- Joins a linear actuator to the foot of a robot's camera lift. If the lift loses power, the user draws this part out by hand, without tools, and swings the lift up.
- Measured from the lift's middle plane: the actuator's eye is 20 mm wide with a 12 mm bore. On each side a bored aluminium boss, also 12 mm, runs from 10.5 mm out to the foot's outer face at 45 mm.
- On one side a washer 2.5 mm thick lies on that face.
- Outside the foot, the lift's bars pass 16.5 mm above the axis when folded.
- The actuator pushes with 3,000 N, and its screw holds up to 4,500 N.
- When the lift lies folded, the actuator's rod keeps pulling on this part through a rubber block, 12 x 20 mm and about 8 mm thick, squeezed by 1 to 4 mm.
- Rain and mud, and it must still come out after months.
- 60 a year.

It must carry 4,500 N and still slide out by hand, so it has to stay smooth and free of rust. I use stainless 420, turned, hardened and ground. In wet mud that alone isn't enough: 420 can pit, and the aluminium bosses corrode against it and grip the pin. So it goes in with waterproof grease, and gets fresh grease at each service.

The shank is 11.96 mm, 0.04 under the bores. Shear on the two sections is low: 4,500 / 2 / 112 mm² = 20 MPa. Bending counts for more. The bosses stand only 0.5 mm from the eye, but even if each took its load at its middle, 22.75 mm from the middle of its half of the eye, it would be 4,500 / 2 × 22.75 / 168 mm³ = 305 MPa. Hardened 420 yields above 1,000 MPa.

An 18 mm head stands 8 mm off the foot, and its 9 mm radius stays under the bars. By itself it is too little to pull by. At its full 4 mm the rubber is squeezed to half. At a common 60 Shore A I put it at about 6 MPa there, so 6 × 12 × 20 = 1,440 N, and with a friction of 0.1 in both eye and bosses the greased pin holds with 2 × 0.1 × 1,440 = 288 N. Fingers can't get behind the head, and pinch its muddy rim with perhaps 50 N. So the head's end has an M5 thread, 14 mm deep and tapped before hardening, for a stainless M5 x 20 eye bolt with a 30 mm pull ring. Thread lock holds the bolt, and the ring hangs down, clear of the bars. The drilled hole ends 35 mm from the lift's middle plane, beyond the middle of the boss, so it doesn't weaken the pin where it bends. A finger in the ring can't pull 288 N either, so I ask the lift's designer to set the actuator's end switch to squeeze the rubber by 1 to 2 mm, no more. At 2 mm I put it at about 2 MPa, so 480 N, and the pin then holds with 2 × 0.1 × 480 = 96 N. That is still about twice what fingers get from the bare head, but a finger hooked in the ring can pull it. A 0.5 mm fillet joins head and shank.

At the other end the shank runs 11 mm past the foot. A 3 mm cross hole for a 2.5 mm R-clip sits 4.2 mm out, so the clip clears the washer by about 0.4 mm and goes in without force. Beyond the hole there is still 5 mm of metal, and a 1.5 mm chamfer finds the way through eye and bosses.

CAD program (FreeCAD, mm):

```python
"""Foot pin. It is drawn without tools, so that a dead lift can be swung up off the deck."""

import math
import FreeCAD as App
import Part
from FreeCAD import Vector

LEFT = Vector(1, 0, 0)
PIN_RUN = 0.04
PITCH = {2.5: 0.45, 3: 0.5, 4: 0.7, 5: 0.8, 6: 1, 8: 1.25, 10: 1.5}  # ISO metric coarse
CHEEK_OUT = 45
PIN_D = 12
PIN_SPACER_D = 18
PIN_HEAD_L, PIN_TAIL, CLIP_AT, CLIP_HOLE = 8, 11, 4.2, 3  # the foot pin, from the cheeks; R-clip 2.5 to DIN 11024


def blind_thread(d, end, depth, way):
    """Corners of a tapped hole in the face at z = end of a round piece, from its mouth to the axis; way is +1 or -1, into the metal."""
    core, drilled = (d - PITCH[d]) / 2, depth + 3 * PITCH[d]
    return [(d / 2, end), (d / 2, end + way * depth), (core, end + way * depth), (core, end + way * drilled), (0, end + way * (drilled + 0.6 * core))]


PIN_FILLET = 0.5
HEAD_CHAMFER, TIP_CHAMFER = 1, 1.5
RING_THREAD = 14  # M5, for the pull ring's eye bolt

r, head, low, tip = (PIN_D - PIN_RUN) / 2, PIN_SPACER_D / 2, -CHEEK_OUT - PIN_HEAD_L, CHEEK_OUT + PIN_TAIL
neck = -CHEEK_OUT - PIN_FILLET

# half section in the XZ plane: the head with its tapped hole, the neck fillet, the shank
head_corners = [
    *blind_thread(5, low, RING_THREAD, 1)[::-1],
    (head - HEAD_CHAMFER, low),
    (head, low + HEAD_CHAMFER),
    (head, neck),
    (r + PIN_FILLET, neck),
]
shank_corners = [
    (r, neck + PIN_FILLET),
    (r, tip - TIP_CHAMFER),
    (r - TIP_CHAMFER, tip),
    (0, tip),
    head_corners[0],
]
head_line = Part.makePolygon([Vector(x, 0, z) for x, z in head_corners])
shank_line = Part.makePolygon([Vector(x, 0, z) for x, z in shank_corners])
middle = PIN_FILLET * (1 - math.sqrt(0.5))
fillet = Part.Arc(
    Vector(r + PIN_FILLET, 0, neck),
    Vector(r + middle, 0, neck + middle),
    Vector(r, 0, neck + PIN_FILLET),
).toShape()
section = Part.Face(Part.Wire(head_line.Edges + [fillet] + shank_line.Edges))
pin = section.revolve(Vector(0, 0, 0), Vector(0, 0, 1), 360)

# cross hole for the R-clip
clip_hole = Part.makeCylinder(CLIP_HOLE / 2, PIN_D, Vector(-PIN_D / 2, 0, CHEEK_OUT + CLIP_AT), LEFT)
pin = pin.cut(clip_hole)

result = pin
Part.show(result)
```
